A large 3D printer's bed climbs four posts on rails. At the top, a stop on each post must keep the bed from running into the nozzle. Heights below are from the rail's upper end, distances from the post's face.

- The post's slot, in line with the rail, has M5 threads at heights 30 and 52. They lie under a 3 mm lip and are 5 mm long.
- The stop meets the upper edge of the lift's plate, which is 30 to 45 mm off the post. At the top of travel this edge is at height 5.25.
- The stopping height can be set by 3 mm either way and locked, because the bed is to halt 0.5 mm under the hot nozzle.
- The lift's motor passes over the stop, 44 mm off the post.
- One lift pushes up with 1.5 kN at its motor's peak.
- Dusty workshop, 15 to 30 °C.
- 160 a year.

The stop has to reach out from the post to the lift plate's edge, yet stay under a motor that passes at 44 mm. It is an L, laser-cut from 15 mm S235 plate, then drilled, tapped and zinc-plated. No bend or weld is needed.

- **Upright:** 42 mm high, which leaves 2 mm under the motor. An M6 thread 36 mm off the post takes a setting screw with a locknut, and the screw's whole tip lands on the plate's edge.
- **Strength:** the upright is 12 mm thick. Where the 3 mm fillet runs out, 1500 N x 21 mm / 360 mm³ = 88 MPa. The foot is worse off at its first hole, where 9.5 mm of width is left: 1500 N x 30 mm / 228 mm³ = 197 MPa of bending, and 13 MPa of thrust makes it 210 MPa. S235 yields at 235 MPa, so the stop holds at the motor's peak, with little to spare.
- **Foot:** it points up the post, away from the bed, and has two 5.5 mm holes. At 12 mm thick it suits M5 x 20 screws, which then fill the 5 mm threads behind the lip. The first hole is 8 mm from the upright, so the screw's head clears the fillet.

The model, in CadQuery:

```python
"""Top stop. x is the height above the rail's upper end, z the distance from the post's face."""

import cadquery as cq

CLEAR = {3: 3.4, 4: 4.5, 5: 5.5, 6: 6.6, 8: 9}
BUFFER_GRIP = 12
TOP_STOP_X, TOP_STOP_HOLES, TOP_STOP_W, TOP_STOP_H = (10, 22, 60), (30, 52), 15, 42  # the bed's upper stops, from the end of the rail
STOP_SCREW_AT = 36

low, knee, high = TOP_STOP_X

stop = (
    cq.Workplane("XZ")
    .polyline([(low, 0), (high, 0), (high, BUFFER_GRIP), (knee, BUFFER_GRIP), (knee, TOP_STOP_H), (low, TOP_STOP_H)])
    .close()
    .extrude(TOP_STOP_W / 2, both=True)
    .edges(cq.selectors.NearestToPointSelector((knee, 0, BUFFER_GRIP)))
    .fillet(3)
)

foot_holes = (
    cq.Workplane("XY")
    .pushPoints([(x, 0) for x in TOP_STOP_HOLES])
    .circle(CLEAR[5] / 2)
    .extrude(BUFFER_GRIP)
)
screw_hole = cq.Workplane("YZ", origin=(low, 0, STOP_SCREW_AT)).circle(6 / 2).extrude(knee - low)

result = stop.cut(foot_holes).cut(screw_hole)
```
